The lid seals a rescue buoy's battery bay, under an outer hatch that it helps to carry.

Datum: the flat sealing land and the bay's middle; x across, y forward. Sizes in mm.
- M4 nuts in the land: x = ±76.5 at y = −82, −33, 17, 66; x = ±27 at y = ±89.
- Foam gasket, 5 thick, to be squeezed to 3.4 and no further.
- Contents: 124 × 154 in plan, with corners of 6.5 radius, up to 6.4 above the land; the rest, further in, up to 22.
- Hatch: M4 screws from above at x = ±46; support faces 38.9 high at y = 34 and 45 high at y = −48. Its ribs, at y = −34, 20 and 74, come down to 31.
- Hatch bosses, 14 across, stand at (±81, 95).
- Room on the land, inside the hatch's skirt: 174 wide.
- Tested at 15 kPa from inside; knocks on the hatch.
- The battery plug should be visible with the lid shut.
- 600 a year.

To see the plug through a lid that also takes knocks, I mould it in clear polycarbonate.

A 3 mm flange, 171 × 196 mm, lies on the gasket, with its two forward corners cut off to pass the hatch's bosses. Round each of the twelve screws a collar stands 3.4 mm down and lands on the nut, so no one can crush the gasket. At 15 kPa the opening sees about 310 N, or 26 N a screw.

The dome is 128 × 156 mm inside and clears the contents by 2 and 1 mm a side. Its roof is 26 mm above the land inside and 29 mm outside, which leaves 2 mm under the hatch's ribs. The walls have 1.5° of draft.

Four posts rise to the hatch's support faces, with 5 mm holes for heat-set M4 inserts. A rib, 7 mm high and 116 mm long, joins each pair and carries a knock out to the roof's rounded edge, instead of leaving it to the roof's middle. The ribs end 5 mm short of the dome's walls, so that last strip of roof passes the knock on.

CAD program (build123d, mm):

```python
"""Inner lid. z = 0 is the flange's underside, 3.4 above the land; x and y are the brief's.
The constants are in the buoy's axes: there -y points up from the land, and z forward."""

from build123d import *

WELL_Y = -100
BAY_Z = 682
BAY_W = 128
LID_SCREWS = [(x, z) for x in (76.5, -76.5) for z in (600, 649, 699, 748)] + [(x, z) for x in (27, -27) for z in (593, 771)]
INSERT_D, INSERT_L = 5, 5  # the moulded hole for a heat-set M4 insert, whose knurl melts into it
CLEAR_M4 = 4.5
LID_RIB = (116, 7)
HATCH_SCREWS = [(x, y, z) for x in (46, -46) for y, z in ((-149.4, 716), (-155.5, 634))]  # tops of the heads
HATCH_GRIP = 10.5
GASKET_GAP = 3.4
LID_T = 3
COLLAR_D = 7.4
DOME = (BAY_W, 156, 8)  # inside the lid
LID_Y = WELL_Y - GASKET_GAP
LID_HALF, LID_AFT, LID_FORE, LID_NIP, LID_ROOF = 85.5, 584, 780, 21.5, -126


def both_sides(half, middle):
    """Corners (x, z, radius) of a symmetric outline from its port half, with z taken from the middle."""
    side = [(x, z - middle, r) for x, z, r in half]
    return side + [(-x, y, r) for x, y, r in side[::-1]]


def rounded_outline(corners):
    with BuildSketch() as outline:
        with BuildLine():
            FilletPolyline([corner[:2] for corner in corners], radius=[corner[2] for corner in corners], close=True)
        make_face()
    return outline.sketch


DOWN = (Align.CENTER, Align.CENTER, Align.MAX)
LID_HOLES = [(x, z - BAY_Z) for x, z in LID_SCREWS]
LID_CORNERS = both_sides([(LID_HALF, LID_AFT, 14), (LID_HALF, LID_FORE - LID_NIP, 4), (LID_HALF - LID_NIP, LID_FORE, 4)], BAY_Z)


def lid_dome(wall):
    with BuildPart() as dome:
        with BuildSketch():
            RectangleRounded(DOME[0] + 2 * wall, DOME[1] + 2 * wall, DOME[2] + wall)
        extrude(amount=LID_Y - LID_ROOF + wall, taper=1.5)
        fillet(dome.edges().group_by(Axis.Z)[-1], 4 + wall)
    return dome.part


outline, dome, room = rounded_outline(LID_CORNERS), lid_dome(LID_T), lid_dome(0)
with BuildPart() as lid:
    extrude(outline, LID_T, dir=(0, 0, 1))
    add(dome)
    add(room, mode=Mode.SUBTRACT)
    with Locations(*LID_HOLES):  # collars stop the gasket's squeeze
        Cylinder(COLLAR_D / 2, GASKET_GAP, align=DOWN)
        Cylinder(CLEAR_M4 / 2, 4 * LID_T, mode=Mode.SUBTRACT)
    with BuildSketch(Plane.XY.offset(LID_Y - LID_ROOF + LID_T)):  # a rib joins each pair of posts and runs out to the roof's rounded edge
        with Locations(*[(0, z - BAY_Z) for x, _, z in HATCH_SCREWS if x > 0]):
            Rectangle(LID_RIB[0], 0.6 * LID_T)
    extrude(amount=LID_RIB[1], taper=0.6)
    for x, y, z in HATCH_SCREWS:  # posts for the hatch
        top = LID_Y - y - HATCH_GRIP
        high = top - (LID_Y - LID_ROOF + LID_T)
        with Locations((x, z - BAY_Z, top)):
            Cone(4.9, 4.6, high + 0.5, align=DOWN)
            Cylinder(INSERT_D / 2, INSERT_L, align=DOWN, mode=Mode.SUBTRACT)
            Cone(2.1, 2.35, high, align=DOWN, mode=Mode.SUBTRACT)

result = lid.part
```
